The claw of a toy arm closes when a rod draws its hub inward, and this cap on the rod's end passes the pull to the hub. The hub's flat top is zero: it has a bore of 5.6 mm, and a rim 0.8 mm high leaves a recess 10.4 mm across; the rod ends 0.2 mm below and takes a 2.6 x 8 mm tapping screw with a head 4.9 mm wide and 2.2 mm high. Up to 20 N passes through, children's fingers come near, and 60,000 are needed a year.

The cap has to be wider than the hub's 5.6 mm bore and to sit in its recess, so its base is 10 mm across. That leaves a broad ring to press on, and 20 N is a light load for it.

Since the rod ends 0.2 mm low, the screw pulls the cap onto the hub and not onto the rod. The floor under the head is 1.5 mm thick with a 3 mm hole. That leaves 8 - 1.5 - 0.2 = 6.3 mm of screw in the rod.

Fingers come near, so the head is sunk. The cap is 4.6 mm high, and the screw's top lies about 0.9 mm below its rim. The outside narrows to 8.4 mm and its top edge is rounded.

It is round, open at the top and free of undercuts, so it drops out of a plain injection mould. Acetal is tough under a screw head.

CAD program (build123d, mm):

```python
"""Rod cap."""

import math
from build123d import *

CLEAR = 3


def outline(points, grow=0, z=0):
    """A closed outline through corners (x, y) or (x, y, radius), moved outward by grow."""
    corners = [Vector(p[0], p[1], z) for p in points]
    hand = math.copysign(1, sum(a.cross(b).Z for a, b in zip(corners, corners[1:] + corners[:1])))
    arcs = []
    for k, here in enumerate(corners):
        a, b = (here - corners[k - 1]).normalized(), (corners[(k + 1) % len(corners)] - here).normalized()
        turn = math.atan2(a.cross(b).Z, a.dot(b))
        here += Vector(a.Y + b.Y, -a.X - b.X) * (hand * grow / (1 + a.dot(b)))
        r = points[k][2] if len(points[k]) > 2 else 0
        r = r and max(r + grow * math.copysign(1, turn * hand), 0.2)
        lead = r * math.tan(abs(turn) / 2)
        arcs.append((here - a * lead, here + (b - a).normalized() * (r / math.cos(turn / 2) - r) if r else None, here + b * lead))
    edges = []
    for (start, crown, end), after in zip(arcs, arcs[1:] + arcs[:1]):
        edges += [Edge.make_three_point_arc(start, crown, end)] if crown is not None else []
        edges.append(Edge.make_line(end, after[0]))
    return Wire(edges)


def turned(*profile):
    """A profile (r, z) or (r, z, radius), revolved about Z."""
    return Solid.revolve(Plane.XZ * Face(outline(profile)), 360, Axis.Z)


with BuildPart() as part:
    add(turned((CLEAR / 2, 0), (5, 0), (4.2, 4.6, 0.7), (2.8, 4.6), (2.7, 1.5), (CLEAR / 2, 1.5)))

result = part.part
```
